- Cross rod that stops a draw-out circuit breaker from being moved while it is switched on.
- Datum: the rod's rest axis, level, with x from the breaker's middle.
- It runs through upright slots 8.3 wide in two 3 mm steel flanges, x 200 to 203 on each side, and is slid in from one side.
- Two fixed cams, x 210 to 216 on each side, end 5.5 ahead of the axis and 4.5 above it. At rest the rod must pass under them. Raised by 12, it must stand behind their whole thickness.
- Springs at x ±80 lift it with 4 to 7 N each. Pins at x ±49 hold it down when the breaker is off.
- Worst load: a fitter levers against the lock with 250 N on a 300 mm pipe, at an 82 mm arm. That is 915 N forward on each side.
- Free room to x ±230. Indoors, up to 40 °C.
- 500 a year.

The rod has to slide freely in two slots and take 915 N near each end.

- **Stock:** bright C45 bar, 8 mm, cut to length and blackened. It has 0.15 play each side in the 8.3 slots and needs no machining along its length.
- **Strength:** from the middle of a flange to the middle of a cam is 11.5 mm. 915 N x 11.5 mm / 50.3 mm³ = 209 MPa, well below the yield of drawn C45.
- **No grooves:** toothed push-on washers outside the flanges keep it central. A clip groove with a 6 mm root would sit there, 9.5 mm from the load, and see 915 x 9.5 / 21.2 = 410 MPa.
- **Length 452:** each end reaches x 226, 10 past the cam's outer face, so the cam always bears over its full 6 mm.
- **Overlap:** the raised rod's top stands 16 above its rest axis, 11.5 over the cam's lower edge, so its whole 8 mm diameter lies behind the cam.
- **Ends:** 0.5 chamfers lead it through the slots and washers.

The part in build123d (millimetres):

```python
"""Interlock rod, drawn upright: z here is the brief's x, with 0 at the breaker's middle."""

import math
from build123d import *

SIDE_X = 220
LOCK_D = 8
LOCK_END = SIDE_X + 6


def outline(*corners):
    """A polygon; a third number rounds that corner."""
    stations = []
    for k, corner in enumerate(corners):
        here = Vector(*corner[:2])
        if len(corner) == 2:
            stations.append([here])
            continue
        a, b = ((Vector(*corners[n % len(corners)][:2]) - here).normalized() for n in (k - 1, k + 1))
        half, r = math.radians(a.get_angle(b)) / 2, corner[2]
        stations.append([here + a * (r / math.tan(half)), here + (a + b).normalized() * (r / math.sin(half) - r), here + b * (r / math.tan(half))])
    edges = []
    for this, following in zip(stations, stations[1:] + stations[:1]):
        if len(this) == 3:
            edges.append(Edge.make_three_point_arc(*this))
        if (this[-1] - following[0]).length > 1e-6:
            edges.append(Edge.make_line(this[-1], following[0]))
    face = Face(Wire(edges))
    return face if face.normal_at().Z > 0 else outline(*corners[::-1])


def lathe(*profile):
    """Revolves a profile of (diameter, z) about z."""
    revolve(Plane.XZ * outline(*[(p[0] / 2, *p[1:]) for p in profile]), Axis.Z)


half = [(LOCK_D, LOCK_END - 0.5), (LOCK_D - 1, LOCK_END), (0, LOCK_END)]
with BuildPart() as rod:
    lathe(*[(d, -z) for d, z in half[::-1]], *half)

result = rod.part
```
